Design the top half of a quadcopter's hollow airframe, twenty a year, which carries 50 N of lift from each rotor and keeps drips out. With x forward and z up from the ground, it joins a lower half of 1 mm weldable aluminium at z = 67, where the body is 230 x 126 mm, both end walls are set in 5 mm over their middle 101 mm, and four arms run at 50 degrees to x toward rotor axes at (±230, ±230), 45 mm wide 230 mm inboard of each axis and 32 mm wide 52 mm inboard; motor caps slip over the arm tips, whose tops lie at z = 92 and which end 32 mm short of the axes. A hatch 98 mm wide and 3 mm thick lies flush with the deck at z = 110 and folds down both ends over a 2 mm seal, its four 7 mm nut barrels stand on 178 x 80 mm, and a tray of 156 x 86 mm with end tabs to 190 x 57 mm must pass in beneath it.

The lower half is weldable aluminium, so this half is 1 mm 5052 too, and the weld makes each arm a closed beam. The body stays open under the hatch, so a bulkhead welded into the lower half ties the arms' roots together there. The shape curves in two directions where the arms grow from the body, which folding cannot give, so it is pressed from a laser-cut blank. Pressing asks for walls leaning 4 degrees and 7 mm outer edges.

The deck falls 18 mm to the arm tips in a gentle curve. A recess 101 mm wide and 5 mm deep takes the 3 mm hatch on its 2 mm seal, and runs down both end walls. Its side gap to the hatch is 1.5 mm.

The opening is 160 x 90 mm, with notches out to 198 x 60. That passes the tray with 2 mm at each end and side of its main part, and the tabs with 4 mm at the ends and 1.5 mm a side. Four 7.2 mm holes take the nut barrels. The edge stops 0.1 mm above the joint plane, half of the weld's root gap.

The part in CadQuery (millimetres):

```python
"""Upper shell."""

import math
import cadquery as cq

MOTOR_XY = 230  # rotor axes from the middle, along and across
ARM_ANGLE = 50  # between an arm and the body's length
SEAM, SEAT, DECK = 67, 94, 110  # heights of mould line, motor seats and deck
CORNERS = [(1, -1), (-1, -1), (-1, 1), (1, 1)]  # rotors 1 to 4
BODY_X, BODY_Y = 115, 63  # half length and half width at the mould line
WALL, ROOT_GAP = 1, 0.2  # the sheet, and the gap that the weld fills at the mould line
DRAFT, EDGE_R = 4, 7
SIDE_BLEND, END_BLEND = 18, 6  # where an arm meets the side wall and the end wall
ARM_ROOT, ARM_ROOT_W = -230, 45  # places on an arm count outward from its rotor axis
CAP_MOUTH, ARM_TIP_W = -52, 32
ARM_END = -32  # the arm is cut off here, inside the cap
TIP_TOP = 92
ROOF_FALL, ROOF_R = (135, 238), 250  # radii between which the arms' tops fall, and their blends
RECESS_Y, RECESS_R, RECESS_RIM_R = 50.5, 2, 2.5  # the hatch's bed
OPENING, OPENING_NOTCH, OPENING_R = (160, 90), (198, 60), 6  # with finger room at both ends
NUT_HOLE = 7.2
HATCH_T = 3  # thick enough to countersink
HATCH_R = 10
HATCH_GAP = 2
HATCH_SCREWS = (178, 80)
BED = DECK - HATCH_T - HATCH_GAP
GLUE_LINE = 0.2
LEAN = math.tan(math.radians(DRAFT))


def arm_place(sx, sy):
    """An arm's motor seat: x runs outward along the arm, z up the rotor axis."""
    angle = sy * (ARM_ANGLE if sx > 0 else 180 - ARM_ANGLE)
    return cq.Location((sx * MOTOR_XY, sy * MOTOR_XY, SEAT), (0, 0, 1), angle)


def arm_half_width(s):
    return (ARM_TIP_W + (ARM_ROOT_W - ARM_TIP_W) * (s - CAP_MOUTH) / (ARM_ROOT - CAP_MOUTH)) / 2


def blend(before, corner, after, radius):
    """Where an arc that rounds the corner starts and ends."""
    u, v = (before - corner).normalized(), (after - corner).normalized()
    length = radius / math.tan(u.getAngle(v) / 2)
    return corner + u * length, corner + v * length


def shell_plan(inset):
    """The outline at the mould line, with the arms' ends still closed."""
    def flank(s, side):
        p = (arm_place(1, 1) * cq.Location((s, side * (arm_half_width(s) - inset), 0))).toTuple()[0]
        return cq.Vector(p[0], p[1])

    (a, b), (c, d) = [(flank(ARM_ROOT, side), flank(ARM_END + 2, side)) for side in (1, -1)]
    x, y = BODY_X - inset, BODY_Y - inset
    on_side, on_end = a + (b - a) * ((y - a.y) / (b.y - a.y)), c + (d - c) * ((x - c.x) / (d.x - c.x))
    quarter = [
        *blend(cq.Vector(0, y), on_side, b, SIDE_BLEND + inset),
        b,
        d,
        *blend(d, on_end, cq.Vector(x, 0), END_BLEND + inset),
    ]
    points = []
    for sx, sy in CORNERS:
        points += [(sx * p.x, sy * p.y) for p in (quarter if sx * sy > 0 else reversed(quarter))]

    # lines and tangent arcs take turns all the way round
    plan = cq.Workplane("XY", origin=(0, 0, SEAM)).moveTo(*points[-1])
    for start, end in zip(points[::2], points[1::2]):
        plan = plan.lineTo(*start).tangentArcPoint(end, relative=False)
    return plan.close()


def shell_roof(inset):
    """Everything under the deck, which runs out into the arms."""
    reach, deck, top = 2 * MOTOR_XY, DECK - inset, TIP_TOP - inset
    high, low = cq.Vector(ROOF_FALL[0], deck), cq.Vector(ROOF_FALL[1], top)
    a, b = blend(cq.Vector(0, deck), high, low, ROOF_R)
    c, d = blend(high, low, cq.Vector(reach, top), ROOF_R)
    return (
        cq.Workplane("XZ")
        .lineTo(0, deck)
        .lineTo(a.x, a.y)
        .tangentArcPoint(b, relative=False)
        .lineTo(c.x, c.y)
        .tangentArcPoint(d, relative=False)
        .lineTo(reach, top)
        .lineTo(reach, 0)
        .close()
        .revolve(360, (0, 0, 0), (0, 1, 0))
    )


def hatch_recess(inset):
    """The room for the hatch, over the deck and down both end walls."""
    depth, half_width = DECK - BED + inset, RECESS_Y + inset
    x, top = BODY_X - depth, DECK - depth
    x_top, x_foot, x_out = x - (top - SEAM) * LEAN, x + SEAM * LEAN, BODY_X + 10
    return (
        cq.Workplane("XZ", origin=(0, half_width, 0))
        .polyline([
            (-x_out, 0), (-x_out, 2 * DECK), (x_out, 2 * DECK), (x_out, 0),
            (x_foot, 0), (x_top, top), (-x_top, top), (-x_foot, 0),
        ])
        .close()
        .extrude(2 * half_width)
        .edges(cq.selectors.BoxSelector((-BODY_X, -1, SEAM), (BODY_X, 1, DECK)))
        .fillet(HATCH_R - depth)
        .faces("<Y or >Y")
        .edges(cq.selectors.BoxSelector((-BODY_X, -BODY_Y, 1), (BODY_X, BODY_Y, DECK)))
        .fillet(RECESS_R + inset)
    )


def shell_body(inset=0):
    """The airframe above the mould line as one solid, inset from its outer skin."""
    body = shell_plan(inset).extrude(SEAM, taper=DRAFT).intersect(shell_roof(inset))
    walls = body.faces().filter(lambda f: abs(f.normalAt().z) < 0.5).edges().vals()
    roof = body.faces().filter(lambda f: f.normalAt().z > 0.5).edges().vals()
    rims = [e for e in walls if any(e.isSame(r) for r in roof)]
    body = body.newObject(rims).fillet(EDGE_R - inset)

    # the recess's rim is smooth, so its fillet runs on from the deck down the end walls
    y, deck = RECESS_Y + inset, DECK - inset
    return (
        body.cut(hatch_recess(inset))
        .edges(cq.selectors.BoxSelector((-1, -y - 0.1, deck - 0.1), (1, y + 0.1, deck + 0.1)))
        .fillet(RECESS_RIM_R - inset)
    )


def shell_half():
    """The upper pressing, with its arms' ends cut open."""
    below = cq.Workplane("XY").box(
        4 * MOTOR_XY, 4 * MOTOR_XY, SEAM + ROOT_GAP / 2, centered=(True, True, False)
    )
    half = shell_body().cut(below).cut(shell_body(WALL))
    arm_end = cq.Workplane("XY").box(ARM_TIP_W, 2 * ARM_TIP_W, DECK).val()
    for c in CORNERS:
        place = arm_place(*c) * cq.Location((ARM_END - GLUE_LINE + ARM_TIP_W / 2, 0, SEAM - SEAT))
        half = half.cut(cq.Workplane(obj=arm_end.moved(place)))
    return half


bed = cq.Workplane("XY", origin=(0, 0, BED))
opening = (
    bed.box(*OPENING, 2 * (WALL + 1))
    .union(bed.box(*OPENING_NOTCH, 2 * (WALL + 1)))
    .edges("|Z")
    .fillet(OPENING_R)
)
nut_holes = bed.rarray(*HATCH_SCREWS, 2, 2).cylinder(2 * (WALL + 1), NUT_HOLE / 2)

result = shell_half().cut(opening).cut(nut_holes)
```
